Stain and destain, in 5% acetic acid, are pumped in turn into a narrow tank under an analyser's deck, into which a gel holder is lowered; the bath may take 120 ml at most. With z from the top of the 3 mm deck, the holder is 76 mm wide and 6 mm thick, reaches down to z = -96 mm (-99.3 mm at the lift's stop), displaces 15 ml, and must be covered up to z = -11.5 mm. Design the tank's body, 150 a year, with one broad side left open for a welded 4 mm polypropylene cover: it hangs in a deck opening of 26 x 100 mm above a tray whose rim is at z = -126.5 mm, and takes three M5 hose barbs, two M3 level electrodes and an 8 mm overflow pipe down to the tray.

A thin bath saves stain, so the slot is 14 x 82 mm: 4 mm on each side of the holder and 3 mm at its edges. Filled to the upper electrode, at z = -22.5 mm, it holds 95 ml; a 20 mm slot would take 136 ml. The holder's 15 ml lift the level by 15,000 / (14 x 82) = 13 mm. That covers the gel by about 2 mm and stays just under the weir at z = -8 mm, from which an overfill runs to the pipe.

The floor falls 4 mm toward a sump at the lowest barb, so little is left when the tank is emptied. End walls of 8 mm have room for ten turns of M5 thread, for the barbs.

Polypropylene stands the acid and welds to cover and pipe. With its broad side open, the body is milled 14 mm deep instead of some 118 mm from the top. Two ears take M4 screws through the deck.

The model, in OpenSCAD:

```openscad
// Stain tank.

$fn = 96;
eps = 0.01;

PLATE = 3;
TANK_GAP = 14;
TANK_W = 82;
TANK_WALL = 8;
TANK_Z = [-126, -0.5];
TANK_PORTS = [-115, -104, -93];
TANK_BACK = 6;
LEVEL_Z = -22.5;
WEIR_Z = -8;
OVERFLOW_D = 8;

OVERFLOW = [1, -57.5, WEIR_Z];
TANK_SCREWS = [-70, 62];
PROBES = [LEVEL_Z, 2 * LEVEL_Z];  // in the end wall, clear of the holder

half = TANK_W / 2;
side = half + TANK_WALL;
sump = TANK_PORTS[0] - 2;

function xy(p) = [p[0], p[1]];
function unit(v) = v / norm(v);

function rect(x0, x1, y0, y1, r = 0) =
    [[x0, y0, r], [x1, y0, r], [x1, y1, r], [x0, y1, r]];

// The arc that rounds corner p, between its neighbours a and b.
function arc(a, p, b, r) =
    let (
        u = unit(a - p),
        v = unit(b - p),
        h = acos(u * v) / 2,
        c = p + unit(u + v) * r / sin(h),
        start = p + u * r / tan(h) - c,
        from = atan2(start[1], start[0]),
        sweep = (180 - 2 * h) * sign(cross(p - a, b - p)),
        n = ceil($fn * abs(sweep) / 360)
    )
    [for (i = [0:n]) c + r * [cos(from + sweep * i / n), sin(from + sweep * i / n)]];

function rounded(outline) =
    let (n = len(outline))
    [for (i = [0:n - 1])
        let (p = outline[i])
        each p[2] ? arc(xy(outline[(i + n - 1) % n]), xy(p), xy(outline[(i + 1) % n]), p[2])
                  : [xy(p)]];

// Extrudes an outline of corners [x, y] or [x, y, radius] from z0 to z1.
module pad(outline, z0, z1) {
    translate([0, 0, z0])
        linear_extrude(z1 - z0)
            polygon(rounded(outline));
}

// Lays a profile's x along y and its y along z.
module upright() {
    rotate([90, 0, 90]) children();
}

module bore(d, depth = 10) {
    translate([0, 0, -depth])
        cylinder(d = d, h = depth + eps);
}

module in_end_wall(heights) {
    for (z = heights)
        translate([0, side, z])
            rotate([-90, 0, 0])
                children();
}

function tank_side(ear, under) = [
    [side, TANK_Z[0], 4],
    [side, under, 4],
    [side + ear, under, 2],
    [side + ear, -PLATE, 0],
    [side, -PLATE, 0],
    [side, TANK_Z[1], 0]
];

function tank_outline() =
    let (rear = tank_side(19, -14), front = tank_side(28, -20))
    concat(rear, [for (i = [len(front) - 1:-1:0]) [-front[i][0], front[i][1], front[i][2]]]);

// it falls to a sump at the waste port
tank_floor = [
    [-half, TANK_PORTS[1] + 2, 3.5],
    [half - 9, TANK_PORTS[1] - 2, 2],
    [half - 9, sump - 1, 3.5],
    [half, sump - 1, 3.5]
];

difference() {
    upright()
        pad(tank_outline(), -TANK_GAP / 2, TANK_GAP / 2 + TANK_BACK);

    upright()
        pad(concat(tank_floor, [[half, TANK_Z[1] + eps], [-half, TANK_Z[1] + eps]]),
            -TANK_GAP / 2 - eps, TANK_GAP / 2);

    in_end_wall(TANK_PORTS) bore(5, TANK_WALL + 2);

    for (y = TANK_SCREWS)
        translate([TANK_BACK / 2, y, 0])
            bore(4, 20 + eps);

    in_end_wall(PROBES) bore(3, TANK_WALL + eps);

    // spillway
    pad(rect(-4, 6, OVERFLOW[1] - 5, 5 - half, 4.5), WEIR_Z, 0);
    translate(OVERFLOW) bore(OVERFLOW_D, 20);
}
```
